A thin plastic cowl covers the rear top of a sales cart. This hidden part fixes it to the frame without any visible screw.

Datum: floor under the wheel axis on the centre line; x rearward, y across, z up.
- Frame: a 25 mm square tube, its corners rounded by 2 mm, runs across, its top at z = 665 and its centre at x = 717.5. M5 screws come up through it at y = ±50 and stand 8 mm out of its top.
- Cowl: ABS, 3 mm, lower edge at z = 682, top at z = 807. Near z = 697 its inner faces lie at about x = 674 and x = 782 on the centre line; both curve (surface supplied). The part is bonded to them.
- Load: 50 N pushed fore or aft at the cowl's top.
- The screws must survive repeated removal.
- 50 a year.

Both cowl walls are curved and the frame is flat, so the part is printed in ASA, top face down, with its ends trimmed to the cowl's inside less a 0.1 mm glue line.

A slab 14 mm high, from z = 690 to 704, reaches from the front wall to the rear wall. Bonded at both ends, it ties the thin walls together, so the cowl doesn't breathe when pushed. Below it a foot, 25 mm wide like the tube, stands on the frame at z = 665. Both are 124 mm long across the cart, 12 mm past each screw.

Two holes, 6 mm in diameter and 12 mm deep, take threaded inserts from below, since threads in printed plastic would wear out. The 12 mm also leaves room for the screw's tip.

A 50 N push at the top gives 50 × 142 = 7.1 N m. The tube's rounded corners leave a flat 21 mm wide under the foot. Over half of that, 10.5 mm, the push pulls each insert with about 340 N, which I would prove on a sample.

CAD program (build123d, mm):

```python
"""Cowl batten."""

import math
from functools import cache
from build123d import *

LEFT, RIGHT = -1, 1
SIDES = (LEFT, RIGHT)
TAIL_PLAN = [(0, 0), (0, 0.45), (22, 1), (8, 1), (70, 1), (170, 1)]
COWL_RECESS, COWL_WING, COWL_CHEEK = [(62, 0), (62, 85), (70, 120), (0, 120), (-4, 142)], [(-4, 0.97), (2, 1)], 32  # the recess as (depth, y)
COWL_ROWS = [(672, 608, 786.5, 252.5), (760, 611, 786, 250, 0.95), (764, 612, 756, 246, 0.8, 0.2), (807, 613, 724, 238, 0.62, 0.65), (807, 627, 708, 192, 0.42, 0.42)]
WALL = 3  # formed panels
BOND = 0.1  # glue line
FAR = 1500  # beyond every piece
COWL_BOTTOM = 682
TUBE = 25
TAIL_UPRIGHT_X = 717.5
CROSS_Z = (237.5, 652.5)
COWL_BOLT_Y = 50
INSERT_D = 6
INSERT_DEPTH = 12
DOWN = (0, 0, -1)


def block(x0, x1, y0, y1, z0, z1):
    return Solid.make_box(abs(x1 - x0), abs(y1 - y0), abs(z1 - z0), Plane((min(x0, x1), min(y0, y1), min(z0, z1))))


def aim(point, way, x_way=None):
    """The place at point whose z runs that way."""
    return Location(Plane(point, x_dir=x_way, z_dir=way))


def bore(seat, d, depth):
    """A hole from a seat against its z, as a screw goes in."""
    return Solid.make_cylinder(d / 2, depth, Plane(seat * Rot(180, 0, 0)))


def bezier(points, t):
    n = len(points) - 1
    weights = [math.comb(n, k) * t ** k * (1 - t) ** (n - k) for k in range(n + 1)]
    return [sum(w * v for w, v in zip(weights, axis)) for axis in zip(*points)]


def refined(points):
    """The same curve, with two guide points more."""
    for n in (len(points), len(points) + 1):
        points = [points[0], *[bezier(points[k - 1:k + 1], 1 - k / n) for k in range(1, n)], points[-1]]
    return points


def inset(net, wall):
    """The guide points of the patch that lies one wall further in."""
    def spots(guide, du=0, dv=0):
        spread = lambda points, shift: [bezier(points, k / (len(points) - 1) + shift) for k in range(len(points))]
        return [Vector(p) for row in zip(*[spread(column, dv) for column in zip(*[spread(row, du) for row in guide])]) for p in row]

    inner, e = list(zip(*map(refined, zip(*map(refined, net))))), 1e-4
    goals = [p - (a - b).cross(c - d).normalized() * wall for p, a, b, c, d in zip(*(spots(inner, *step) for step in ((0, 0), (e, 0), (-e, 0), (0, e), (0, -e))))]
    for _ in range(40):
        misses = (goal - spot for goal, spot in zip(goals, spots(inner)))
        inner = [[tuple(Vector(p) + next(misses)) for p in row] for row in inner]
    return inner


def plan_of(nose, tail=TAIL_PLAN):
    """Gives the guide points of a row's left half: its nose, its side and its tail."""
    def plan(z, front, rear, half, stretch=1):
        ahead = [(front + d, -share * half, z) for d, share in nose]
        behind = [(rear - d * stretch, -share * half, z) for d, share in tail[::-1]]
        return ahead, [ahead[-1], behind[0]], behind
    return plan


def cowl_plan(z, front, rear, half, stretch=1, drawn_in=0):
    wing, side, tail = plan_of([*COWL_WING, (COWL_CHEEK * (1 - drawn_in), 1)], [(0, 0), (0, 0.45), (24, 1 - drawn_in), (14, 1 - drawn_in), (70, 1), (140, 1)])(z, front, rear, half, stretch)
    lean = front - COWL_ROWS[0][1]
    return [(front + d, -y - lean * bool(y), z) for d, y in COWL_RECESS] + wing, side, tail


def hull(rows, plan, wall, ends):
    """A smooth body through guide rows, or with a wall the room inside it; ends lifts the room's floor and ceiling."""
    nets = [[plan(*row)[k] for row in rows] for k in range(3)]
    if wall:
        nets = [inset(net, wall) for net in nets]
        for k, lift in zip((0, -1), ends):
            for net in nets:
                net[k] = [(x, y, rows[k][0] + lift) for x, y, _ in net[k]]
    for row in zip(*nets):
        row[0][0], row[2][-1] = (row[0][0][0], 0, row[0][0][2]), (row[2][-1][0], 0, row[2][-1][2])
        row[1][:] = row[0][-1], row[2][0]
    nets = [[[(x, side * y, z) for x, y, z in row] for row in net] for net in nets for side in SIDES]
    caps = [Face(Wire([Edge.make_bezier(*net[k]) for net in nets])) for k in (0, -1)]
    return Solid(Shell([Face.make_bezier_surface(net) for net in nets] + caps))


@cache
def cowl_body(wall=0):
    return hull(COWL_ROWS, cowl_plan, wall, (0, -wall))


def bonded(body, boxes, seats):
    """Boxes trimmed to a panel's inside, with a hole for an insert under each seat."""
    with BuildPart() as part:
        add([block(*box) for box in boxes])
        add(body(WALL + BOND), mode=Mode.INTERSECT)
        add([bore(seat, INSERT_D, INSERT_DEPTH) for seat in seats], mode=Mode.SUBTRACT)
    return part.part


COWL_SEATS = [aim((TAIL_UPRIGHT_X, side * COWL_BOLT_Y, CROSS_Z[1] + TUBE / 2), DOWN) for side in SIDES]


@cache
def make_cowl_batten():
    """It is bonded to the cowl's front and rear walls."""
    x, half, top = TAIL_UPRIGHT_X - TUBE / 2, COWL_BOLT_Y + 12, COWL_BOTTOM + 22
    with BuildPart() as part:
        add(bonded(cowl_body, [(0, FAR, -half, half, top - 14, top)], []))
        add(block(x, x + TUBE, -half, half, CROSS_Z[1] + TUBE / 2, top - 14))
        add([bore(seat, INSERT_D, INSERT_DEPTH) for seat in COWL_SEATS], mode=Mode.SUBTRACT)
    return part.part


result = make_cowl_batten()
```
